- Closes down the front of a heater's combustion chamber and sends the hot gas forward.
- Datum: the chamber's front edge, on its axis.
- Chamber: a stainless tube, 300 mm outside, with a 1 mm wall. The cone becomes a permanent part of it.
- A flame-stopping disc of 208 mm, on three legs 20 mm wide, stands in the tube, 34 mm behind the datum. The gas flows round it, and this part shouldn't throttle it further.
- Around the chamber is a heat shield with a 351 mm bore, which reaches 166 mm ahead of the datum. Cooling air flows between the two, so the cone must stay well inside the shield.
- Metal temperature about 600 °C, with many heating cycles and damp storage.
- 1,500 a year.

I start from the gas. Round the disc it has π(149² − 104²) = 358 cm², less 27 cm² for the three legs. An outlet of 212 mm has 353 cm², so it doesn't throttle the gas further.

The shape is round and thin, so it is spun from a ring of 1 mm 430 stainless. That needs a former rather than a pair of press dies.

A collar slips over the outside of the chamber and overlaps it by 16 mm, enough for a row of spot welds. From there the wall closes in at about 26° to the axis and ends in a flat ring about 12 mm wide round the opening. The ring stiffens the hot edge and gives the spinner a flat to clamp. Inside radii are 3 mm, three times the sheet.

The outlet lies 66 mm ahead of the chamber's edge, so the shield still reaches 100 mm beyond it. The collar is the widest place and leaves 24 mm of air to the shield.

The part in CadQuery (millimetres):

```python
"""Outlet cone.

The origin is on the axis, at mid-thickness of the flat ring round the outlet.
z runs rearward, and the chamber's front edge is at z = 66.
CHAMBER_X and OUTLET_X are measured from the heater's front.
"""

import math

import cadquery as cq

THIN = 1.0
CHAMBER_R = 150
CHAMBER_X = 196
COLLAR = 16
OUTLET_X, OUTLET_R, OUTLET_D, SPIN_R = 130, 120, 212, 3

CONE_LINE = [(OUTLET_D / 2, 0), (OUTLET_R, 0), (CHAMBER_R + THIN / 2, CHAMBER_X - OUTLET_X - 4), (CHAMBER_R + THIN / 2, CHAMBER_X - OUTLET_X + COLLAR)]


def body(d):
    """The solid cone bounded by the sheet's middle line, moved out by d."""
    _, (r1, z1), (r2, z2), (_, top) = CONE_LINE
    slope = math.atan2(z2 - z1, r2 - r1)
    low = (r1 + d * math.tan(slope / 2), z1 - d)
    high = (r2 + d, z2 - d * math.tan((math.pi / 2 - slope) / 2))
    return (
        cq.Workplane("XZ")
        .polyline([(0, z1 - d), low, high, (r2 + d, top), (0, top)])
        .close()
        .revolve(360, (0, 0), (0, 1))
        .edges("%CIRCLE and (not >Z)")
        .fillet(SPIN_R + THIN / 2 + d)
    )


result = (
    body(THIN / 2)
    .cut(body(-THIN / 2))
    .faces("<Z")
    .workplane(origin=(0, 0, 0))
    .hole(OUTLET_D)
)
```
